- Guides a servo's three-wire lead through the case wall and keeps it from bending sharply there.
- Datum: the wall's outer face, at the centre of its notch.
- Notch: 5.8 mm wide, 4.4 mm high, in a 1.3 mm wall. It is open below until the flat rim of the cover closes it. The rim is as thick as the wall; inside it, the cover is hollow to 1.9 mm below the notch.
- Lead: three 1.2 mm wires side by side. The plug is already on one end and the circuit board on the other, so the lead cannot be threaded through.
- Inside, the board's edge is 3.0 mm from the datum face.
- Outside, it has 7.5 mm of width and 4 mm of length.
- Dust should stay out; damp air.
- 200,000 a year.

Since neither end of the lead passes through a hole, the relief is slit along one side and the wires are pressed in. The slit is 0.5 mm wide and opens into a V at the edge to guide them.

Soft TPE lets the neck be made 0.6 mm taller than the notch. When the cover closes, it squeezes the neck, shuts the slit and tightens the passage, which is already 0.15 mm lower than the wires.

A 1 mm flange on each side of the wall, 7.1 mm wide, stops the relief from being pulled out or pushed in. The inner one ends 2.4 mm from the outer face, clear of the board.

Outside, a tapered tail brings the length to 3.6 mm and spreads the lead's bend. It is moulded with a slide that forms the passage and slit and draws out first.

The model, in CadQuery:

```python
"""Strain relief. Along x, with the case's outer face at x = 0."""

import math
import cadquery as cq

WALL = 1.3
SEAT_PLAY = 0.12  # between the flanges and the wall, and off the flanges' width
WIRE_D = 1.2
NECK_W, NECK_H, FLANGE, FLANGE_T = 5.8, 4.4, 0.7, 1.0
NECK_SQUEEZE, WIRE_SQUEEZE = 0.6, 0.15  # the cover squeezes the relief, and the relief the wires
SLIT, SLIT_MOUTH_Y, SLIT_MOUTH_ANGLE = 0.5, 2.5, 30  # the lead is snapped in from the side; the squeeze shuts the slit
TAIL_L, TAIL_W, TAIL_H, TAIL_R, TAIL_TAPER = 2.6, 6.4, 4.0, 1.3, 8


def passage(x):
    """The way for the three wires, side by side, a little tighter than they are, and the slit that leads into it."""
    flare = (NECK_W - SLIT_MOUTH_Y) * math.tan(math.radians(SLIT_MOUTH_ANGLE))
    plane = cq.Workplane("YZ", origin=(x, 0, 0))
    slit = plane.polyline([
        (0, -SLIT / 2),
        (SLIT_MOUTH_Y, -SLIT / 2),
        (NECK_W, -SLIT / 2 - flare),
        (NECK_W, SLIT / 2 + flare),
        (SLIT_MOUTH_Y, SLIT / 2),
        (0, SLIT / 2),
    ]).close().extrude(2 * TAIL_L, both=True)
    wire_d = WIRE_D - WIRE_SQUEEZE
    wires = plane.slot2D(2 * WIRE_D + wire_d, wire_d).extrude(2 * TAIL_L, both=True)
    return slit.union(wires)


relief = cq.Workplane("XY", origin=(-WALL / 2, 0, 0)).box(WALL + FLANGE_T, NECK_W, NECK_H + NECK_SQUEEZE)
for x in (-WALL - FLANGE_T - SEAT_PLAY, 0):
    flange = (
        cq.Workplane("YZ", origin=(x, 0, 0))
        .rect(NECK_W + 2 * FLANGE - SEAT_PLAY, NECK_H + 2 * FLANGE)
        .extrude(FLANGE_T)
        .edges("|X")
        .fillet(FLANGE)
    )
    relief = relief.union(flange)
tail = (
    cq.Workplane("YZ", origin=(FLANGE_T, 0, 0))
    .placeSketch(cq.Sketch().rect(TAIL_W, TAIL_H).vertices().fillet(TAIL_R))
    .extrude(TAIL_L, taper=TAIL_TAPER)
)
relief = relief.union(tail).cut(passage(0))

result = relief
```
